- Base of a humanoid's head: everything on the head stands on it.
- Datum: the nodding axis, which runs from side to side. x is sideways, y rearward, z up.
- Two side plates, with inner faces at x = ±42, carry it. Their M3 screws point inward at y = -50 and -24, z = 34.5. Only the left one is driven, with 10 N·m at most.
- On its top, at z = 38, stand four units with M3 screws:
  - face housing: x = ±8, y = -99, screwed from above
  - stereo camera: ±25, -62, from below
  - loudspeaker: ±14, 32, from below
  - rear foot of the head's trim: ±7, 56, from below
- Below, the neck's actuator is 42 mm square about the axis. The head nods ±30° over it.
- The camera's 4 mm lead comes up from the neck behind the actuator, and runs forward over it.
- One a year.

The actuator's corners sweep a circle of 21 × √2 = 29.7 mm about the nodding axis. The underside therefore lies at 31 mm, which leaves 7 mm of thickness up to the top face.

That is enough for M3 threads in the edges, where the side plates are screwed on. The driven side's two screws are 26 mm apart and share the peak torque as 10 / 0.026 = 385 N each.

The plate is 84 mm wide between the side plates and 168 mm long, so all four units find their place. It narrows to 28 mm at the back, where only the trim's foot is left. The face housing's threads go right through; the other units get plain holes, with their screws from below.

A 44 × 62 mm opening over the actuator lets the camera's lead up and saves 50 g. That lead sets its rear edge, at y = 20. An edge at y = 8 would pinch it: with the head tipped 30° back, the actuator's corner, taken as sharp, would come within √(8² + 31²) - 29.7 = 2.3 mm of the edge, and the lead is 4 mm thick. At y = 20 the gap is never less than √(20² + 31²) - 29.7 = 7.2 mm, however the head nods. One piece a year is simply milled from aluminium 6061-T6 plate, from both sides, with the edge holes drilled in a jig.

CAD program (CadQuery, mm):

```python
"""Head plate."""

import cadquery as cq

PITCH = 0.5  # M3
CLEARANCE = 3.4

UNIT_L = 84
JAW_T, HEAD_PLATE_Z, HEAD_PLATE_T = 8, 31, 7
JAW_SCREWS = [-50, -24]
BEZEL_SCREWS = [(-8, -99), (8, -99)]
CAMERA_SCREWS = [(-25, -62), (25, -62)]
SPEAKER_SCREWS = [(-14, 32), (14, 32)]
NAPE_SCREWS = [(-7, 56), (7, 56)]  # the crest's rear foot

part = (
    cq.Workplane("XY", origin=(0, 0, HEAD_PLATE_Z))
    .polyline([
        (UNIT_L / 2, -106), (UNIT_L / 2, 10), (14, 62),
        (-14, 62), (-UNIT_L / 2, 10), (-UNIT_L / 2, -106),
    ])
    .close()
    .extrude(HEAD_PLATE_T)
)
part = part.edges("|Z").filter(lambda e: abs(e.Center().y - 10) < 0.01).fillet(10)
part = part.edges("|Z and >Y").fillet(5)
part = part.edges("|Z and <Y").fillet(3)

# its rear edge clears the camera's lead when the head tips back
window = (
    cq.Workplane("XY", origin=(0, -11, HEAD_PLATE_Z))
    .rect(44, 62)
    .extrude(HEAD_PLATE_T)
    .edges("|Z")
    .fillet(8)
)
part = part.cut(window)

# Tapped holes: blind, with the tap drill's point
m, core = 3, 2.5
seat = UNIT_L / 2 + JAW_T - 3.2
tapped = seat - (12 + 1.6 * PITCH)
floor = tapped - 1.6 * PITCH
for y in JAW_SCREWS:
    tool = (
        cq.Workplane("XY", origin=(0, y, HEAD_PLATE_Z + HEAD_PLATE_T / 2))
        .polyline([
            (UNIT_L / 2 + 0.3, 0), (UNIT_L / 2 + 0.3, m / 2), (tapped, m / 2),
            (tapped, core / 2), (floor, core / 2), (floor - 0.3 * core, 0),
        ])
        .close()
        .revolve(360, (0, 0), (1, 0))
    )
    part = part.cut(tool).cut(tool.mirror("YZ"))

part = part.faces(">Z").workplane(origin=(0, 0, 0)).pushPoints(BEZEL_SCREWS).hole(m)

# Clearance holes
part = (
    part.faces(">Z")
    .workplane(origin=(0, 0, 0))
    .pushPoints(CAMERA_SCREWS + SPEAKER_SCREWS + NAPE_SCREWS)
    .hole(CLEARANCE)
)

result = part
```
